A cord feeder grips its cord between a driven wheel and a sprung pinch wheel. The pinch wheel's axle comes through a slot to the back of an upright plate, where this lever carries it. Sizes are from the lever's pivot.
- Pivot: a 6 mm shoulder screw, 16 mm long, head 10 mm across and 4.5 mm high. A 5.9 mm spacer keeps the lever off the plate.
- Axle: 30 mm above the pivot, 12 mm thick, with an M4 thread in its end. It must stand square.
- A spring pushes the axle sideways with about 12 N, rising to 26 N when it is moved back 4 mm.
- The operator moves it back those 4 mm by hand to thread cord.
- A motor stands out 105 mm behind the plate; its side is 32 mm from the pivot.
- 200 a year.

Fingers have to reach this lever beside a deep motor, so its lower end carries a grip that stands 24 mm further back than the rest. The grip is 15 mm high and centred 27.5 mm below the pivot. Opening the wheels takes 26 × 30 / 27.5 = 28 N, easy for two fingers.

The body is 16 mm wide and 14 mm thick, milled from a sawn aluminium block and tumbled, because a hand uses it. At 16 mm wide it stays 24 mm from the motor.

The axle sits in a 12 mm seat, 3 mm deep, which holds it square. An M4 screw from behind draws it in, with its head sunk 5 mm.

At the pivot an 11 mm recess takes the screw's head and leaves a hub 9.8 mm thick. Hub and spacer fill 15.7 of the shoulder's 16 mm, so the lever swings freely with 0.3 mm of play.

The model, in build123d:

```python
"""Pinch lever. The origin is on its pivot, in the face toward the plate."""

from build123d import *

FRONT = (0, 1, 0)
BACK = (0, -1, 0)
CUT = Mode.SUBTRACT


def pair(half, about=0):
    return (about - half, about + half)


def span(ends):
    return ends[1] - ends[0]


def middle(ends):
    return (ends[0] + ends[1]) / 2


CLEARANCE = {3: 3.4, 4: 4.5, 5: 5.5, 6: 6.6, 8: 9, 16: 17.5}
COUNTERBORE = {3: 6.2, 4: 8, 5: 9.5, 6: 11, 8: 14}
SINK = {3: 3.5, 4: 4.5, 5: 5.5, 6: 6.5, 8: 8.5}  # depth of a counterbore
LEAD_IN = 0.5
FEED_Z = 1240
PINCH_PIVOT_Z = 1210
PINCH_LEVER = (16, 14)
PINCH_LEVER_Z = (1175, 1249)
PINCH_GRIP = (24, 15)
AXLE_SEAT = 3
LEVER_BORE = 6.05
LEVER_HUB = 9.8


def block(x, y, z, mode=Mode.ADD):
    with Locations((middle(x), middle(y), middle(z))):
        Box(abs(span(x)), abs(span(y)), abs(span(z)), mode=mode)


def facing(points, way):
    return [Plane(p, z_dir=way).location for p in points]


def rounds(d, points, way, length, mode=Mode.ADD):
    with Locations(*facing(points, way)):
        Cylinder(d / 2, length, align=(Align.CENTER, Align.CENTER, Align.MIN), mode=mode)


def drill(d, points, way, depth):
    rounds(d, points, way, depth, CUT)


def countersink(mouth, d, points, way):
    with Locations(*facing(points, way)):
        Cone(mouth / 2, d / 2, (mouth - d) / 2, align=(Align.CENTER, Align.CENTER, Align.MIN), mode=CUT)


def seat(d, points, way, depth):
    """A reamed or bored hole with its lead-in."""
    drill(d, points, way, depth)
    countersink(d + 2 * LEAD_IN, d, points, way)


def counterbore(m, points, way, through, sink=None):
    drill(CLEARANCE[m], points, way, through)
    drill(COUNTERBORE[m], points, way, sink or SINK[m])


(w, t), z, axle = PINCH_LEVER, tuple(v - PINCH_PIVOT_Z for v in PINCH_LEVER_Z), FEED_Z - PINCH_PIVOT_Z
with BuildPart() as part:
    block(pair(w / 2), (-t, 0), z)
    block(pair(w / 2), (-t - PINCH_GRIP[0], 0), (z[0], z[0] + PINCH_GRIP[1]))
    drill(LEVER_BORE, [(0, 0, 0)], BACK, t)
    drill(11, [(0, -t, 0)], FRONT, t - LEVER_HUB)
    counterbore(4, [(0, -t, axle)], FRONT, t, 5)
    seat(12, [(0, 0, axle)], BACK, AXLE_SEAT)

result = part.part
```
